Two of a trolley's four track rollers must be pressed against their guide shaft until the play is gone, then stay there.
- Each roller is held from below by an M8 x 25 button-head screw, through the 11 mm roller and a 2 mm spacer.
- The trolley has a 20 mm seat for this part, 9.5 mm deep from below, and a 17.5 mm hole above it through which a tool can reach.
- An M4 set screw in the trolley's side can press on the part's rim at mid-height.
- The roller must move at least 0.6 mm to either side of its middle position.
- Up to 80 N along the roller's axis and 50 N across it.
- 48 a year; set once, then at service.

Turning a bush with an off-centre hole moves the roller finely without slots that could slip. The M8 thread sits 0.8 mm off the middle, so half a turn shifts the roller from 0.8 mm on one side to 0.8 mm on the other.

The body is 19.95 mm across, which leaves 0.05 mm in the seat, and 9.5 mm long to fill its depth. It bears on the seat's shoulder when pushed; against a pull, only the set screw holds it.

The thread runs right through, and the roller's screw uses all 9.5 mm. In stainless 303 it stands repeated setting, and the set screw marks the rim less than it would aluminium.

Two 2.5 mm holes, 14.2 mm apart and 4 mm deep, take a pin key. Both lie inside the 17.5 mm opening above. The bush is turned from bar, with the thread and key holes drilled afterwards.

The model, in CadQuery:

```python
"""Eccentric bush. Its roller is screwed tight to it. Turned from above with a pin key until the roller bears, then locked by a set screw in the trolley's side."""

import cadquery as cq

LEAD_IN = 0.5
ECCENTRIC_SEAT = 20
ECCENTRIC_PLAY = 0.05
ECCENTRIC_T = 9.5
ECCENTRIC = 0.8
SPANNER_HOLE, SPANNER_X, SPANNER_DEPTH = 2.5, 7.1, 4

SPANNER_HOLES = [(s * SPANNER_X, 0) for s in (-1, 1)]

bush = (
    cq.Workplane("XY")
    .circle((ECCENTRIC_SEAT - ECCENTRIC_PLAY) / 2)
    .extrude(ECCENTRIC_T)
    .edges("%CIRCLE")
    .chamfer(LEAD_IN)
)
top = cq.Workplane("XY", origin=(0, 0, ECCENTRIC_T))
bush = bush.cut(top.center(0, ECCENTRIC).circle(8 / 2).extrude(-ECCENTRIC_T))
bush = bush.cut(top.pushPoints(SPANNER_HOLES).circle(SPANNER_HOLE / 2).extrude(-SPANNER_DEPTH))

result = bush
```
